- Carries heat from a motor controller's board to its metal lid.
- Board side: bare and flat, with thermal vias under the transistors; live at up to 59 V. It is backed from below, but bends if pressed hard.
- Lid side: a flat cast land, 30 × 42 mm, parallel to the board.
- The gap with the lid screwed down is 2.3 mm, and varies with the casting, the housing and the board.
- About 11 W passes in hover.
- The lid must lift off for service with this part staying on it.
- 12,000 a year.

The gap is wide and uncertain, and the board is live. Grease can't bridge 2.3 mm, and a metal block would short the board or bend it. A soft silicone gap filler insulates and follows both faces.

The sheet is 3 mm thick, so the closed lid squeezes it by 0.7 mm, nearly a quarter. That keeps contact if the gap grows by a few tenths, and stays gentle on the board if it shrinks.

It covers the whole land, 30 × 42 mm, since heat flow rises with area. With a filler of 3 W/m K the path is 2.3 mm over 1,260 mm², or 0.6 K/W, so 11 W costs about 7 K.

A steel-rule die cuts it from sheet. The corners have a 2 mm radius. One face is self-adhesive and is stuck to the lid.

The part in CadQuery (millimetres):

```python
"""Thermal pad."""

import cadquery as cq

FET_PAD = (30, 42)
PAD_T = 3

result = cq.Workplane("XY").rect(*FET_PAD).extrude(PAD_T).edges("|Z").fillet(2)
```
